A camera plate looks down when its rear end is raised. One of these uprights stands at each rear corner, guides that movement and locks it.

- Datum: the front pivot axis in its lowest position.
- The rear clamp screw, M4 with a 9 mm washer, lies 104 mm behind the datum and level with it. It must rise through at least 15° about the datum.
- At the bottom of its travel the same screw is the pivot for tilting the plate up, so it needs a definite seat there.
- A deck 4 mm thick lies below, its top 7 mm under the datum. Its edge has a notch 14.3 mm wide and 4 mm deep, centred 104 mm behind the datum, with an M3 screw into its middle at half the deck's thickness. The deck extends at least 4.3 mm beyond the notch at each end.
- Of the 6 mm below the deck, 4 must stay free.
- The corner carries 30 N, and the clamp 1,500 N.
- Yearly need: 400.

One slot does both jobs. It is an arc of 104 mm radius about the front pivot, 4.5 mm wide and 20° long, and lifts the screw by up to 36 mm. Its lower end is the seat on which the screw turns when the plate tilts up.

The seat lies only 7 mm above the deck, straight over the foot, so the load goes down without a lever. The foot is a 14 mm tongue between shoulders that stand on the deck, 24 mm from end to end. Hooks 4 mm long lie under the deck with 0.3 mm of play and back up the foot screw against lift. They reach 2 mm below the deck, which keeps the 4 mm free.

The part is routed from 4 mm carbon sheet, flush with the deck's notch. Round reliefs at the tongue's inside corners let the shoulders seat fully and keep the hooks' roots clear of the deck. The top narrows to a 5 mm radius round the slot's end.

The model, in FreeCAD:

```python
"""Rear stanchion. Its slot is an arc about the front clamp screws at the foot of theirs, for negative tilt.

X runs to the rear and Y up. The datum, the front pivot axis at its lowest, lies at X -108.5, Y 57.
"""

import math
import FreeCAD as App
import Part
from FreeCAD import Vector

SHEET = 4  # body plates, deck, stanchions and inner braces
PLAY = 0.3  # of a routed key or tenon in its mortise
LEAD_IN = 0.4
RELIEF_R = 1.2  # inside corners of the plates, for a 2 mm cutter
RELIEF_BITE = 0.1  # a relief goes this far past its corner
M3_CLEAR, M4_CLEAR = 3.2, 4.5
BOTTOM_Z = 12
BAY = 20
BAY_Z = BOTTOM_Z + SHEET
TOP_Z = BAY_Z + BAY
ROOF_Z = TOP_Z + SHEET
DECK_GAP = 6
DECK_Z = ROOF_Z + DECK_GAP
DECK_TOP = DECK_Z + SHEET
PIVOT_Y, PIVOT_Z, PIVOT_PITCH = -4.5, 57, 104
DIP_MAX = 20
SLOT_RIM = 5  # from a slot's centre line to the stanchion's edge
TONGUE_Z, HOOK_L = 44, 4  # foot of the stanchions, 4 above the plate under the deck, and its hooks under the deck's ears
REAR_FOOT_Y, REAR_TONGUE_W, REAR_TOE_Y, REAR_HEEL_Y = PIVOT_Y, 14, -16, 8


def polar(centre, radius, angle):
    return centre[0] + radius * math.cos(math.radians(angle)), centre[1] + radius * math.sin(math.radians(angle))


def reliefs(corners, radius):
    """Centres of the round reliefs that clear inside corners (x, y, direction of the open side)."""
    return [polar((x, y), radius - RELIEF_BITE, way) for x, y, way in corners]


FOOT_SCREW_Z = DECK_Z + SHEET / 2
REAR_PIVOT = (PIVOT_Y, PIVOT_Z)
FRONT_PIVOT_DOWN = polar(REAR_PIVOT, PIVOT_PITCH, 180)


def stanchion_foot(y, width):
    """Corners of the tongue that slides between the deck's ears and hooks under them, from front to rear."""
    half = [(width / 2 + HOOK_L, TONGUE_Z, 1), (width / 2 + HOOK_L, DECK_Z - PLAY, LEAD_IN), (width / 2, DECK_Z - PLAY, 0), (width / 2, DECK_TOP, 0)]
    return [(y - run, z, r) for run, z, r in reversed(half)] + [(y + run, z, r) for run, z, r in half]


def foot_reliefs(foot):
    return reliefs([(*foot[n][:2], way) for n, way in ((0, 225), (1, 135), (-2, 45), (-1, 315))], RELIEF_R)


def arc(centre, radius, start, size):
    """Arc edge from the start angle, counterclockwise over size degrees."""
    return Part.Arc(*[Vector(*polar(centre, radius, start + size * t)) for t in (0, 0.5, 1)]).toShape()


def fillet_polyline(corners):
    """Edges of an open polyline through corners (x, y, fillet radius)."""
    points = [Vector(x, y, 0) for x, y, r in corners]
    edges = []
    last = points[0]
    for n in range(1, len(points) - 1):
        corner, radius = points[n], corners[n][2]
        if radius == 0:
            edges.append(Part.LineSegment(last, corner).toShape())
            last = corner
            continue
        back = (points[n - 1] - corner).normalize()
        ahead = (points[n + 1] - corner).normalize()
        half_angle = back.getAngle(ahead) / 2
        setback = radius / math.tan(half_angle)
        start = corner + back * setback
        end = corner + ahead * setback
        middle = corner + (back + ahead).normalize() * (radius / math.sin(half_angle) - radius)
        edges.append(Part.LineSegment(last, start).toShape())
        edges.append(Part.Arc(start, middle, end).toShape())
        last = end
    edges.append(Part.LineSegment(last, points[-1]).toShape())
    return edges


top = polar(FRONT_PIVOT_DOWN, PIVOT_PITCH, DIP_MAX)
foot = stanchion_foot(REAR_FOOT_Y, REAR_TONGUE_W)
up = Vector(0, 0, SHEET)

# Outline: the crown round the slot's upper end, the front edge and foot, and the rear edge tangent to the crown
crown = arc(top, SLOT_RIM, 25, 155)
front = fillet_polyline([(*polar(top, SLOT_RIM, 180), 0), (REAR_TOE_Y, DECK_TOP, 0), *foot, (REAR_HEEL_Y, DECK_TOP, 0)])
crown_start = Vector(*polar(top, SLOT_RIM, 25))
heel = Vector(REAR_HEEL_Y, DECK_TOP, 0)
normal = Vector(*polar((0, 0), 1, 25))
chord = heel - crown_start
reach = chord.dot(chord) / (2 * chord.dot(normal))
centre = crown_start + normal * reach
middle = centre + ((crown_start + heel) * 0.5 - centre).normalize() * abs(reach)
rear = Part.Arc(heel, middle, crown_start).toShape()
stanchion = Part.Face(Part.Wire([crown, *front, rear])).extrude(up)

slot = Part.Face(Part.Wire([
    arc(FRONT_PIVOT_DOWN, PIVOT_PITCH + M4_CLEAR / 2, 0, DIP_MAX),
    arc(top, M4_CLEAR / 2, DIP_MAX, 180),
    arc(FRONT_PIVOT_DOWN, PIVOT_PITCH - M4_CLEAR / 2, DIP_MAX, -DIP_MAX),
    arc(REAR_PIVOT, M4_CLEAR / 2, 180, 180),
])).extrude(up)
cuts = [slot]
cuts += [Part.makeCylinder(RELIEF_R, SHEET, Vector(x, y, 0)) for x, y in foot_reliefs(foot)]
cuts.append(Part.makeCylinder(M3_CLEAR / 2, SHEET, Vector(REAR_FOOT_Y, FOOT_SCREW_Z, 0)))
for tool in cuts:
    stanchion = stanchion.cut(tool)

result = stanchion
Part.show(result)
```
